This piece closes the front of the carriage that runs under an engraver's bed and carries its gantry. Measured from the lead screw's axis, it holds two ball bushes 72.5 mm to either side (barrel 21 mm, flange 32 mm square in front, four M4 screws on a 32 mm circle) and, behind, the screw's nut (spigot 10.2 mm, M3 screws on a 16 mm circle); four spacer bars, 20 mm tall and centred 7 mm up, butt against its back with M5 end threads at 25, 45 and 95 mm to each side, and the gantry's uprights lie against its ends at 105 mm, each with an M5 screw 7 mm up and 5 mm in front of the bars' ends. The bed's underside is 18 mm above the axis and the bench 32 mm below, the nut pushes with up to 120 N and a bush with about 70 N, and 200 are needed a year.

Everything here bolts to one flat piece, so it is milled from 10 mm 6061 plate and anodised.

It is 210 mm long to meet both uprights. The top edge is level with the spacer bars at 17 mm, which leaves 1 mm under the bed. The lower edge is level with the bush flanges at 16 mm.

The bushes sit in 21 mm bores with a 0.5 mm lead-in, and their M4 threads go right through. The nut's hole is 10.4 mm for a 10.2 mm spigot, so the nut can settle on the screw before it is tightened.

Six 5.5 mm holes take the spacer screws. The M5 threads in the ends sit at mid-thickness and can be only 7.5 mm deep, because they run into the outermost spacer holes. A 16 mm screw through a 10 mm upright uses 6 mm of that.

The part in CadQuery (millimetres):

```python
"""Front cross plate."""

import math
import cadquery as cq

PLATE = 10
EDGE = 0.5  # chamfer on plate edges and lead-in at seats
PITCH = {3: 0.5, 4: 0.7, 5: 0.8, 6: 1, 8: 1.25}  # ISO metric coarse
CORE = {3: 2.5, 4: 3.3, 5: 4.2, 6: 5, 8: 6.8}
CLEAR = {3: 3.4, 4: 4.5, 5: 5.5, 6: 6.6}
CELL = 20
BUSH_D = 21
FLANGE_PCD = 32
NUT_PCD = 16
NUT_SEAT_D = 10.4
Y_RODS = [(-72.5, 0), (72.5, 0)]
SPAN = 210  # between the uprights
SPACER_RISE = 7
CROSS_BELOW, CROSS_R = 16, 10
INNER_SPACER_X, OUTER_SPACER_X = 35, (SPAN - CELL) / 2
SPACER_HOLES = [(s * x, SPACER_RISE) for s in (-1, 1) for x in (INNER_SPACER_X - CELL / 2, INNER_SPACER_X + CELL / 2, OUTER_SPACER_X)]
CROSS_THREAD = 7.5  # opens into the outer spacer's screw hole


def square(side):
    return [(x * side / 2, y * side / 2) for x in (-1, 1) for y in (-1, 1)]


FLANGE_HOLES = square(FLANGE_PCD / math.sqrt(2))
NUT_HOLES = [(0, NUT_PCD / 2), (0, -NUT_PCD / 2), (NUT_PCD / 2, 0), (-NUT_PCD / 2, 0)]


def drilled_depth(m, depth):
    return depth + 2 * PITCH[m]


def tapped(body, face, origin, m, depth):
    """A blind thread, and the tap drill's hole under it."""
    return (
        body.faces(face)
        .workplane(origin=origin)
        .hole(m, depth)
        .pushPoints([(0, 0)])
        .hole(CORE[m], drilled_depth(m, depth))
    )


def cross_plate():
    """About the Y screw; the inner face is z = 0."""
    upper = SPACER_RISE + CELL / 2
    cross = (
        cq.Workplane("XY", origin=(0, -CROSS_BELOW, 0))
        .box(SPAN, CROSS_BELOW + upper, PLATE, centered=(True, False, False))
        .edges("|Z and <Y")
        .fillet(CROSS_R)
        .edges("|Z and >Y")
        .fillet(1)
        .faces("<Z or >Z")
        .edges()
        .chamfer(EDGE)
    )
    cross = (
        cross.faces(">Z")
        .workplane(origin=(0, 0, PLATE))
        .pushPoints(Y_RODS)
        .cskHole(BUSH_D, BUSH_D + 2 * EDGE, 90)
        .pushPoints([(x + dx, y + dy) for x, y in Y_RODS for dx, dy in FLANGE_HOLES])
        .hole(4)
        .pushPoints(SPACER_HOLES)
        .hole(CLEAR[5])
    )
    for s, face in ((-1, "<X"), (1, ">X")):
        cross = tapped(cross, face, (s * SPAN / 2, SPACER_RISE, PLATE / 2), 5, CROSS_THREAD)
    return cross


result = (
    cross_plate()
    .faces("<Z")
    .workplane(origin=(0, 0, 0))
    .cskHole(NUT_SEAT_D, NUT_SEAT_D + 2 * EDGE, 90)
    .pushPoints(NUT_HOLES)
    .hole(3)
)
```
